Job: carry a robot's head-tilt servo on the horn of its head-turning servo. Datum: the centre of that horn's face, z up, x along the tilt axis.

The horn has eight M2 threads on a 16 mm circle and a 7 mm boss. The tilt axis is at z 43, and the servo hangs tail down, ending at z 4.4. Its lug faces are at x ±14.5, with M2.5 nuts on both sides at y ±15, z 13 and y ±8.5, z 7.2. A cap 24.4 mm wide stands 3.25 mm out of each lug face, from z 10 upward.

Everything turns ±90° inside a round neck opening of 54 mm, whose rim is at z 14.6. The tilt servo can put 2.3 N m through the joint, and the 0.23 kg head shakes it in every fall. Four a year.

A fork folded from one strip fits: 2 mm 5052, with a web on the horn and two upright legs that hold the servo by its tail.

The neck opening sets the width. At 37 mm wide and 33.3 mm across the legs, the corners swing on a radius of 24.9 mm, which leaves 2 mm to the rim. The legs stop at z 17, just above the upper screws, and are notched for the servo's raised caps. They stand 0.15 mm clear of the lugs on each side, because a folded fork is never exact, and the screws pull them in.

Four of the horn's eight threads are enough. On the diagonals their rows lie 11.3 mm apart, so 2.3 N m loads each screw with 2300/11.3/2 = 102 N. Their 2 mm heads just fit under the servo's tail.

The lowest leg holes come within 2 mm of the bend, so the holes there are drilled after folding.

CAD program (CadQuery, mm):

```python
"""Pan bracket."""

import math
import cadquery as cq

TILT_Z = 534
SMALL = dict(nose=12, lug=14.5, core=12.2, row=15, stations=(4, -13, -30), tail_row=8.5, tail_station=-35.8, circle=16, screw=2, boss=7)
LUG_EDGE = 2.8
SHEET = 2
CLEAR_25 = 2.7
FORK_PLAY = 0.15
GAP = 0.3
PAN_Z = 491  # face of the pan horn
PAN_W, PAN_TOP = 37, TILT_Z + SMALL["stations"][2] + 4


def ring(s, picks=range(8)):
    """The screws of a horn."""
    return [(s["circle"] / 2 * math.cos(k * math.pi / 4), s["circle"] / 2 * math.sin(k * math.pi / 4)) for k in picks]


def lugs(s, *stations, tail=False):
    """The screws of a servo case, at the stations named."""
    return [(k * s["row"], s["stations"][i]) for i in stations for k in (-1, 1)] + [(k * s["tail_row"], s["tail_station"]) for k in (-1, 1) if tail]


def horn_holes(s, depth, picks=range(8)):
    return (
        cq.Workplane("XY")
        .circle((s["boss"] + 0.2) / 2)
        .pushPoints(ring(s, picks))
        .circle((s["screw"] + 0.2) / 2)
        .extrude(depth)
    )


def cap_opening(s, z, reach):
    """The opening in a plate that lies on a servo's lugs."""
    length = s["nose"] - s["tail_station"] - LUG_EDGE + 2 * GAP
    return (
        cq.Workplane("YZ")
        .center(0, z + s["nose"] + GAP - length / 2)
        .rect(2 * (s["core"] + GAP), length)
        .extrude(reach, both=True)
        .edges("|X")
        .fillet(3)
    )


DIAGONAL = (1, 3, 5, 7)
PAN_LUGS = lugs(SMALL, 2, tail=True)


def make_pan_bracket():
    """A fork on the pan horn that holds the tilt servo by its tail. The origin is the middle of the horn's face."""
    inner, axis = SMALL["lug"] + FORK_PLAY, TILT_Z - PAN_Z
    outer, height = inner + SHEET, PAN_TOP - PAN_Z
    space = (
        cq.Workplane("XY", origin=(0, 0, SHEET))
        .box(2 * inner, PAN_W, height, centered=(True, True, False))
        .edges("|Y and <Z")
        .fillet(SHEET)
    )
    lug_holes = (
        cq.Workplane("YZ")
        .pushPoints([(x, axis + y) for x, y in PAN_LUGS])
        .circle(CLEAR_25 / 2)
        .extrude(outer, both=True)
    )
    return (
        cq.Workplane("XY")
        .box(2 * outer, PAN_W, height, centered=(True, True, False))
        .edges("|Y and <Z")
        .fillet(2 * SHEET)
        .cut(space)
        .cut(cap_opening(SMALL, axis, outer))
        .edges("|X and >Z")
        .fillet(1.5)
        .cut(lug_holes)
        .cut(horn_holes(SMALL, SHEET, picks=DIAGONAL))
    )


result = make_pan_bracket()
```
